- This foot stands a linear slider on a machine frame. Quantity: 150 a year.
- It is bolted to the end face of a shoe plate, 60 mm wide and 8 mm thick. Datum: the middle of that face's rear edge.
- Shoe: three M4 threads, 4 mm forward of the datum, at −20, 0 and 20 mm across.
- Frame: a pad 80 mm wide and 30 mm deep, its centre 50 mm forward. An 8 mm pin stands at the centre, and M5 screws come through the pad 25 mm to each side.
- The slider's side runs 4 mm from the foot's inner face.
- Load: 70 N, with about 4 N m at the shoe; in a runaway, 1,300 N across the foot.
- Clean, dry room.

The pad and the shoe lie on the two faces of one flat plate, so I mill it from 6061, 60 x 65 x 10 mm, and nickel plate it. It ends level with the pad's front edge.

Strength does not set the thickness: 4 N m on a 60 x 10 mm section is only 4 MPa. The threads do. The frame's M5 screws come from outside and need threads in the foot, and 10 mm gives them two diameters. The pin's hole is reamed to 8 mm right through; 1,300 N on it is about 17 MPa.

Three plain 4.5 mm holes take the shoe's screws. At about 3 kN each and a friction of 0.15 these resist 1,350 N, barely more than the runaway's blow. But the blow also twists the foot: the pin is 46 mm forward of these screws, which makes 60 N m. The straight push leaves the shoe's screws hardly any friction for that, and the frame's M5 screws, at about 5 kN each, hold only 38 N m. So in a runaway the foot slips until the screws bear on their holes. They survive it: even if the shoe's two outer screws took the whole twist, at 1,500 N each, that is about 200 MPa of shear in an M4. But the slider may then stand out of place, so after a runaway it must be set again and all these screws tightened afresh. The heads of the shoe's screws stand proud of the outer face, but the pad starts 35 mm forward and clears them.

The part in build123d (millimetres):

```python
"""Mount foot. The origin is the datum: x runs across, z forward, and y from the shoe's face toward the frame's pad."""

from dataclasses import dataclass
from build123d import *

LEAD_IN = 0.4
RELIEF = {3: 1.5, 5: 2.5}  # under a thin cover or seat the thread starts so deep, so that the screw stretches over more than its diameter
PLATE_T = 8
SHOE_W = 60
STAND_T = 10
STAND_H = 65
STAND_HOLE_Z, STAND_PITCH, STAND_SCREW_PITCH = 50, 50, 20
PITCH = {2: 0.4, 2.5: 0.45, 3: 0.5, 4: 0.7, 5: 0.8, 6: 1}
CLEARANCE = {2: 2.2, 2.5: 2.9, 3: 3.4, 4: 4.5, 5: 5.5, 6: 6.6}
COUNTERBORE = {3: 6, 4: 8, 5: 9.5, 6: 10.5}
PY = (0, 1, 0)
MY = (0, -1, 0)
UP = (Align.CENTER, Align.CENTER, Align.MIN)


@dataclass
class Holes:
    """Like holes that start at points and run along one direction."""
    points: list
    along: tuple
    d: float
    depth: float
    through: bool = False
    m: float = 0  # thread size
    thread: float = 0  # thread depth
    fit: bool = False  # reamed or bored H7
    head: float = 0  # counterbore or countersink
    sink: float = 0
    cone: bool = False
    point: bool = False  # ends in the drill's point
    slot: tuple = ()  # drawn out to a slot: the way from one end's centre to the other's

    def mouths(self):
        return [Location(Plane(p, z_dir=self.along)) for p in self.points]

    def seats(self):
        """Where the screws' heads bear."""
        return [m * Pos(0, 0, 0 if self.cone else self.sink) * Rot(180, 0, 0) for m in self.mouths()]


def tapped(points, along, m, grip, through=False, relieved=False):
    """Thread for a screw that goes grip deep, or right through a wall of that thickness."""
    spare, mouth = 0 if through else 2 * PITCH[m], dict(head=CLEARANCE[m], sink=RELIEF[m]) if relieved else {}
    return Holes(points, along, round(m - PITCH[m], 2), grip + 2 * spare, through, m, grip + spare, **mouth)


def clear(points, along, m, wall, sink=0):
    return Holes(points, along, CLEARANCE[m], wall, True, head=COUNTERBORE[m] if sink else 0, sink=sink)


def reamed(points, along, d, depth, through=False):
    return Holes(points, along, d, depth, through, fit=True)


def cut_slots(h):
    for p in h.points:
        with BuildSketch() as plan:
            SlotCenterToCenter(Vector(h.slot).length, h.d)
        with BuildSketch() as mouth:
            SlotCenterToCenter(Vector(h.slot).length, h.d + 2 * LEAD_IN)
        face = Plane(p, x_dir=h.slot, z_dir=h.along)
        extrude(face * plan.sketch, h.depth, mode=Mode.SUBTRACT)
        if h.fit:
            extrude(face * mouth.sketch, LEAD_IN, taper=45, mode=Mode.SUBTRACT)


def drill(table):
    """Cuts a table of holes into the part that is being built."""
    for h in table.values():
        if h.slot:
            cut_slots(h)
            continue
        with Locations(*h.mouths()):
            Cylinder(h.d / 2, h.depth, align=UP, mode=Mode.SUBTRACT)
            if h.thread:
                Cylinder(h.m / 2, h.thread, align=UP, mode=Mode.SUBTRACT)
            if h.cone:
                Cone(h.head / 2, h.d / 2, (h.head - h.d) / 2, align=UP, mode=Mode.SUBTRACT)
            elif h.head:
                Cylinder(h.head / 2, h.sink, align=UP, mode=Mode.SUBTRACT)
            if h.point:
                with Locations((0, 0, h.depth)):
                    Cone(h.d / 2, 0, 0.3 * h.d, align=UP, mode=Mode.SUBTRACT)
            if h.fit:
                Cone(h.d / 2 + LEAD_IN, h.d / 2, LEAD_IN, align=UP, mode=Mode.SUBTRACT)
            if h.fit and not h.through and h.d < 11:  # the drill goes deeper than the reamer
                Cylinder(h.d / 2 - 0.1, h.depth + 0.6, align=UP, mode=Mode.SUBTRACT)


def pair(x, y, z):
    return [(x, y, z), (-x, y, z)]


def outline(corners, both_sides=False):
    """A sketch through corners (x, y) or (x, y, radius); both_sides mirrors them about x = 0."""
    if both_sides:
        corners = corners + [(-c[0], *c[1:]) for c in reversed(corners)]
    if sum(a[0] * b[1] - b[0] * a[1] for a, b in zip(corners, corners[1:] + corners[:1])) < 0:
        corners = corners[::-1]
    with BuildSketch() as sketch:
        Polygon(*[c[:2] for c in corners], align=None)
        for x, y, r in (c for c in corners if len(c) == 3):
            fillet(sketch.vertices().sort_by_distance((x, y, 0))[0], r)
    return sketch.sketch


def stand_screws(y):
    return [(k * STAND_SCREW_PITCH, y, PLATE_T / 2) for k in (-1, 0, 1)]


def mount_foot_holes():
    return {"screws": clear(stand_screws(STAND_T), MY, 4, STAND_T),
            "host": tapped(pair(STAND_PITCH / 2, STAND_T, STAND_HOLE_Z), MY, 5, STAND_T, True),
            "pilot": reamed([(0, STAND_T, STAND_HOLE_Z)], MY, 8, STAND_T, True)}


with BuildPart() as part:
    extrude(Plane.XZ * outline([(SHOE_W / 2, 0, 2), (SHOE_W / 2, STAND_H, 1)], both_sides=True), STAND_T, dir=PY)
    drill(mount_foot_holes())

result = part.part
```
